- Rides on a lift carriage, trips the sensors and end switches behind the mast, and pulls one end of an energy chain.
- Datum: bottom of the carriage's rear face, in the plane where the chain's bracket mounts; x right, y rear, z up.
- Carriage: M3 threads at x 13.5, z 22.5 and 45.
- Chain bracket: on the left of the plane x = 0, M3 at y 55 and 80, z 51; its foot covers y 47.5 to 87.5.
- Inductive sensors: faces at y 5, from x 45.5 to 63.5; range 4 mm on steel.
- End switches: rollers at y 2, x 56 to 61. The lower is struck at z 0, the upper at z 24.
- The mast's rear face is at y -5; a fixed plate begins at x 63.5.
- Chain and lines pull with a few newtons.
- 150 a year.

Three jobs meet at one corner of the carriage, and a single bent sheet does them all. Mild steel is the right target, since the sensors' range is given for steel. At 3 mm thick, the flag leaves 2 mm to their faces, half the range.

The part lying on the carriage is 56 high, for two screws and the chain's holes at z 51. From it a tongue runs right to x 61.5, across the sensors and into line with both rollers, and stops 2 mm short of the fixed plate. The tongue is only 24 high, because its two edges are what strike the end switches.

The other leg is bent to the rear and is 93 long, which covers the full width of the chain bracket's foot. The foot reaches from z 44.5 to 58, so it stands 2 mm over the leg's top edge, which does no harm at a pull of a few newtons. It has two tapped M3 holes. The sheet is laser-cut, bent once at 3 mm inner radius, tapped and blackened.

The model, in CadQuery:

```python
"""Lift flag. Trips the lift's sensors and switches, and pulls the chain. Origin: its outer corner, at the carriage's bottom"""

import math

import cadquery as cq

CLEAR = {3: 3.4, 4: 4.5, 5: 5.5}
CELL = 20
SLOT_PITCH = 25
THICK = 3
THICK_R = 3
AXIS_Y = 250
MGN12H = dict(w=12, h=8, pitch=25, block_w=27, block_h=13, block_l=45.4, across=20, along=20, tap=3.5)
MAST_X = -172
LIFT = dict(guide=MGN12H, at=211, width=90)
VANE_Y, VANE_TIP, VANE_H, VANE_BACK_H = AXIS_Y + LIFT["width"] / 2, -154, 24, 56
VANE_SCREWS = ((-202, 233.5), (-202, 256))
BACK_X = MAST_X + CELL
BACK_REAR = 388
CHAIN_Y = 14.5 * SLOT_PITCH
LINKS = 14
LINK = 20
LINK_H = 15
BEND_L = 110
FIXED_FOOT, MOVING_FOOT, ANCHOR_AT = 2, 8, 15  # the moving bracket is drawn in one with the 6 mm spacers under it
ANCHOR_HOLES = (-SLOT_PITCH / 2, SLOT_PITCH / 2)
LIFT_CHAIN = dict(pin=(BACK_X - FIXED_FOOT - LINK_H / 2, CHAIN_Y, 387), run=30)


def near(a, b):
    return abs(a - b) < 0.01


def chain_headings(chain):
    """The angle of each link from upright, from the fixed end to the moving end."""
    return [math.pi * min(max(((k + 0.5) * LINK - chain["run"]) / BEND_L, 0), 1) for k in range(LINKS)]


def anchor_screws(chain):
    """Where the screws of the moving end bracket meet the face that it stands on."""
    x, y, z = chain["pin"]
    headings = chain_headings(chain)
    x -= LINK * sum(math.sin(a) for a in headings)
    z += LINK * sum(math.cos(a) for a in headings)
    return [(x + LINK_H / 2 + MOVING_FOOT, y + h, z - ANCHOR_AT) for h in ANCHOR_HOLES]


VANE_FACE = round(anchor_screws(LIFT_CHAIN)[0][0], 3)
VANE_ANCHOR_TAPS = [(y - VANE_Y, z - LIFT["at"]) for _, y, z in anchor_screws(LIFT_CHAIN)]

back, tip, arm = MAST_X - LIFT["guide"]["block_h"] - VANE_FACE, VANE_TIP - VANE_FACE, BACK_REAR - VANE_Y
bend = THICK + THICK_R

flag = (
    cq.Workplane("XY")
    .moveTo(0, arm)
    .lineTo(0, bend)
    .tangentArcPoint((bend, 0), relative=False)
    .lineTo(back, 0)
    .lineTo(back, THICK)
    .lineTo(bend, THICK)
    .tangentArcPoint((THICK, bend), relative=False)
    .lineTo(THICK, arm)
    .close()
    .extrude(VANE_BACK_H)
)
vane = cq.Workplane("XY", origin=(back, 0, 0)).box(tip - back, THICK, VANE_H, centered=False)
flag = flag.union(vane)

flag = flag.edges("|X and >Y").fillet(3)
flag = (
    flag.edges("|Y")
    .filter(lambda e: near(e.Center().x, back) and e.Center().z > VANE_H - 1)
    .fillet(2)
)

screws = (
    cq.Workplane("XZ")
    .pushPoints([(x - VANE_FACE, z - LIFT["at"]) for x, z in VANE_SCREWS])
    .circle(CLEAR[3] / 2)
    .extrude(-THICK)
)
taps = cq.Workplane("YZ").pushPoints(VANE_ANCHOR_TAPS).circle(3 / 2).extrude(THICK)

result = flag.cut(screws).cut(taps)
```
